On top of each shoulder of a worn frame sits a hand-set friction brake. This part is its upper pressure piece, and also the visible cover. Datum: the friction ring's upper face on the pivot axis, z up.

- Friction ring: radii 17.5 to 29, coefficient 0.3.
- Inside it, a fixed sleeve 34 mm in diameter ends at z = 22; a retaining ring on the axle, 22 mm across, ends at z = 24.
- The axle turns this part by a 13 mm hexagon from z = 25.3 to 33, along which it must slide.
- Disc springs, 20 mm in diameter, press down on it with 1,130 N at z = 33.5, round an M8 screw.
- A knob 42 mm in diameter turns above z = 40; the springs should be hidden.
- Near the neck: no sharp edges, sweat and rain.
- Make 200 a year.

Torque is best made far out, so only a narrow rim touches the friction ring, from radius 26.5 to 29. It gives 1,130 × 0.3 × 27.75 mm = 9.4 N m at a pressure of 2.6 MPa.

A 7 mm web carries the springs and the hexagon. It starts at z = 26.5, clear of the retaining ring, and ends at 33.5, just above the axle. The hexagon is 13.1 mm across, so the piece slides as the brake closes. Round the hexagon the web is closed. Six 10 mm holes on radius 16, outside the springs' seat, would take out 9 g. But they would also let rain that falls in round the knob run down onto the friction ring, where the pressed rim keeps it in, and a wet ring can't be trusted for the 9.4 N m. Instead, six 3 mm drains lead out through the wall at z = 34.5. They cut 0.5 mm into the web's face, so no step holds the water back, and however the shoulder leans, one of them is near the lowest point. Their outer edges are broken by at least 0.3 mm.

Above the web the wall rises another 5 mm and forms a well that hides the springs, stopping 1.5 mm below the knob. The well's inner edge, at radius 22, is 1 mm outside the knob and within reach of the fingers, so it is rounded by 0.3 mm. Outside, the wall narrows in soft steps from radius 29 to 23, and is mostly about 2 mm thick.

All of this is round, so I turn it from 7075 bar and broach the hexagon. Black paint keeps off sweat and rain; the rubbing rim and the hexagon stay free of it, as 0.05 mm of paint on each flat would use up the hexagon's 0.1 mm of play.

CAD program (FreeCAD, mm):

```python
"""Top cap. The friction ring's upper face, the brief's z = 0, is at z = 12 here."""

import FreeCAD as App
import Part
from FreeCAD import Vector
import math

Z = Vector(0, 0, 1)


def polar(radius, angle, z=0):
    return Vector(radius * math.cos(math.radians(angle)), radius * math.sin(math.radians(angle)), z)


RING_R = 29
SLEEVE_L = 34
ARCH_T = 10
LINING_T = 2
DRUM_CEILING, DRUM_WEB, AXLE_HEX, HEX_PLAY = SLEEVE_L + 4.5, 7, 13, 0.1
DRUM_TOP = DRUM_CEILING + DRUM_WEB


def hexagon(across, z=0):
    return Part.Face(Part.makePolygon([polar(across / math.sqrt(3), a, z) for a in range(0, 361, 60)]))


def drain(d, at, depth, way, mouth):
    """A flat-ended hole with a 45 degree mouth."""
    lead = (mouth - d) / 2
    cone = Part.makeCone(mouth / 2, d / 2, lead, at, way)
    return cone.fuse(Part.makeCylinder(d / 2, depth - lead, at + way * lead, way))


KNOB_AT = 52
TOP_RIM = ARCH_T + LINING_T
TOP_CAP_OUTSIDE = [(RING_R, TOP_RIM), (RING_R, 20), (28.5, 27), (25, 34), (24, KNOB_AT - 2.5), (23, KNOB_AT - 1.5)]
TOP_CAP_INSIDE = [(26.5, TOP_RIM), (26.5, 26), (23, 33), (23, DRUM_CEILING)]
TOP_CAP_WELL = [(22, KNOB_AT - 1.5, 0.3), (22, DRUM_TOP)]  # for the disc springs; fingers reach its edge
# Drains, from outside the wall into the well. They cut 0.5 into the web's face; the mouth breaks their outer edge
# Five of them at a 60 degree pitch, with none at 90 degrees
TOP_CAP_HOLES = [drain(3, polar(24.35, a, DRUM_TOP + 1), 4, polar(-1, a), 4.2) for a in (30, 150, 210, 270, 330)]

# The profile runs from the lower end of the well's rounded edge to its upper end
x, z, r = TOP_CAP_WELL[0]
points = [(x, z - r), TOP_CAP_WELL[1], (0, DRUM_TOP), (0, DRUM_CEILING), *TOP_CAP_INSIDE[::-1], *TOP_CAP_OUTSIDE, (x + r, z)]
points = [Vector(u, 0, v) for u, v in points]
middle = Vector(x + r - r * math.sqrt(0.5), 0, z - r + r * math.sqrt(0.5))
rounding = Part.Arc(points[-1], middle, points[0]).toShape()
profile = Part.Face(Part.Wire(Part.makePolygon(points).Edges + [rounding]))

drum = profile.revolve(Vector(0, 0, 0), Z, 360)
drum = drum.cut(hexagon(AXLE_HEX + HEX_PLAY, DRUM_CEILING).extrude(Z * DRUM_WEB))
for tool in TOP_CAP_HOLES:
    drum = drum.cut(tool)

result = drum
Part.show(result)
```
